The suction inlet under a robot vacuum, where dust leaves the floor. Datum: body centre, forward -y, z from the ground, in mm.
- Chassis floor: z 8 to 10, cut to suit this part.
- A frame clamps it from above. The frame's screw bosses, Ø5, stand at (±40,-41) and (0,-11).
- Duct above: 52 x 7, centred at (0,-25).
- Two side brushes sweep circles of radius 48 about (±100,-44) and throw dirt inward. What they throw must end at the inlet, also what the air misses at first.
- Air: 2 l/s, and at least 5 m/s at the inlet.
- It must ride over crumbs and door strips without damage, and must not drag on flat ground: the robot's drive can't spare the force. Allow 0.3 of sag under load.
- 60,000 a year.

Crumbs and door strips will hit this part, so it has to bend: moulded TPE, 1.5 mm thick. Nozzle and scraper share one flange, which makes one part and one clamping.

The flange is 110 x 23 mm and passes 1 mm clear of the screw bosses. The nozzle continues the 52 x 7 duct down to z 3. With its draft, about 340 mm² remain at the tip, and 2 l/s pass at 5.9 m/s.

Behind it a scraper reaches down to z 1. After 0.3 mm of sag it still clears the ground by 0.7 mm, so it stops crumbs without dragging. Its wings sweep forward at 32° and end at x ±52, just short of the brushes' circles. Dirt that the brushes throw in runs along them toward the slot.

CAD program (CadQuery, mm):

```python
"""Mouth. The soft nozzle and the scraper behind it, on one flange."""

import math
import cadquery as cq

WALL = 2
DRAFT = 1
FLOOR_Z = 8
FLOOR_TOP = FLOOR_Z + WALL
BRUSH_X = 100
BRUSH_R = 48
SLOT_Y, SLOT_SIZE, SLOT_R, MOUTH_T, MOUTH_Z = -25, (52, 7), 3, 1.5, 3  # the fan's 2 l/s rise through it at 5.6 m/s
SCRAPER_Y, SCRAPER_Z, SCRAPER_SWEEP = -17.2, 1, 32  # it runs clear of the floor; its wings are swept forward to the brushes' circles, and lead the dirt to the slot
MOUTH_FLANGE = (110, 23)
FRAME_Y = -26


def tan(degrees):
    return math.tan(math.radians(degrees))


def rounded(size, r, grow=0):
    """A rectangle with round corners, larger all round by grow."""
    return cq.Sketch().rect(size[0] + 2 * grow, size[1] + 2 * grow).vertices().fillet(r + grow)


def slot_block(z0, grow=0):
    """The slot's outline at height z0, extruded down to the mouth and narrowing by its draft."""
    return (
        cq.Workplane("XY", origin=(0, SLOT_Y, 0))
        .placeSketch(rounded(SLOT_SIZE, SLOT_R, grow))
        .extrude(z0 - MOUTH_Z, taper=DRAFT)
        .mirror("XY")
        .translate((0, 0, z0))
    )


def scraper_outline(thick):
    """Straight behind the slot, with a wing to each brush."""
    root, tip = SLOT_SIZE[0] / 2, BRUSH_X - BRUSH_R
    ahead = SCRAPER_Y - (tip - root) * tan(SCRAPER_SWEEP)
    points = [(-tip, ahead, 0), (-root, SCRAPER_Y, 0), (root, SCRAPER_Y, 0), (tip, ahead, 0)]
    return cq.Wire.makePolygon([cq.Vector(*p) for p in points]).fillet(8).offset2D(thick / 2)[0]


flange = (
    cq.Workplane("XY", origin=(0, FRAME_Y, FLOOR_TOP))
    .placeSketch(rounded(MOUTH_FLANGE, 3))
    .extrude(MOUTH_T)
)

scraper = (
    cq.Workplane("XY")
    .add(scraper_outline(MOUTH_T))
    .toPending()
    .extrude(FLOOR_TOP - SCRAPER_Z, taper=1.5)
    .mirror("XY")
    .translate((0, 0, FLOOR_TOP))
)

mouth = (
    flange
    .union(slot_block(FLOOR_TOP, MOUTH_T))
    .union(scraper)
    .cut(slot_block(FLOOR_TOP + MOUTH_T))
)

result = mouth
```
